When a member lowers the arm of a chest press, it comes to rest on a bought buffer above a sloping beam. This piece holds the buffer. The beam's top face is 130 mm wide with 6 mm corner radii, and the buffer's base must sit 30 mm above it, centred on its width. The buffer is 50 mm across, with a thin steel base and an M10 stud 25 mm long. A fully loaded arm rests on it with 1.2 kN, and knocks it at the end of every set. The buffer wears and is changed from above by hand. We need 600 a year, coated together with the beam.

The 30 mm height can be had straight from stock: a 90 mm length of 50 x 30 x 3 mm S235 tube, laid across the beam and welded down. It is sawn square at both ends and, with its caps, stays 17 mm inside the beam's edges, on the flat, so there is room for the weld all round.

Left open, each end would be a sawn edge round a 44 x 24 mm hole, where a member's fingers can reach. A 48 x 28 x 3 mm steel cap therefore closes it, 1 mm inside the tube's outline for a corner weld. The caps are welded on before the tube goes onto the beam, and their welds are ground flush underneath, so that the tube lies flat. The nut's hole lets the hot air out.

The tube's 50 mm width equals the buffer's. The buffer's steel base therefore bears right out to the corner radii, and the knock passes down the two upright walls into the beam.

One 18 mm hole in the middle of the top takes a round M10 weld nut, which lets a worn buffer be unscrewed. The hole has a 2 mm bevel, so that the weld can be dressed flush and the base lies flat. Below the top face there are 27 mm to the tube's floor, and the 25 mm stud ends 2 mm short of it.

CAD program (OpenSCAD, mm):

```openscad
// Buffer stand. The origin is at one end of the tube, inside its cap, in the middle of the tube's section: the beam's top face is at Z = -15, the buffer's base at Z = 15.

$fn = 96;

WALL = 3;
TUBE_R = 6;
CAP_T = 3;
WELD_BEVEL = 2;
WELD_NUT_D = 18;  // M10; a jig holds it flush in the wall, and its weld is dressed
// box tube along X, w along Y
STAND_W = 50;
STAND_H = 30;
STAND_LENGTH = 90;

eps = 0.01;

module rounded_rect(w, h, r) {
    offset(r = r)
        square([w - 2 * r, h - 2 * r], center = true);
}

// Extrudes a section, drawn with Y across and Z up, along X.
module along_x(x, length) {
    translate([x, 0, 0])
        rotate([90, 0, 90])
            linear_extrude(height = length)
                children();
}

// Closes both ends of the tube, 1 mm inside its outline for a corner weld; ground flush underneath.
module end_caps() {
    along_x(-CAP_T, STAND_LENGTH + 2 * CAP_T)
        rounded_rect(STAND_W - 2, STAND_H - 2, TUBE_R - 1);
}

module weld_nut_hole() {
    r = WELD_NUT_D / 2;
    rotate_extrude()
        polygon([
            [0, -2 * WALL],
            [r, -2 * WALL],
            [r, -WELD_BEVEL],
            [r + WELD_BEVEL + eps, eps],
            [0, eps]
        ]);
}

difference() {
    union() {
        along_x(0, STAND_LENGTH)
            rounded_rect(STAND_W, STAND_H, TUBE_R);
        end_caps();
    }

    // inside of the tube, between the caps
    along_x(0, STAND_LENGTH)
        rounded_rect(STAND_W - 2 * WALL, STAND_H - 2 * WALL, TUBE_R - WALL);

    translate([STAND_LENGTH / 2, 0, STAND_H / 2])
        weld_nut_hole();
}
```
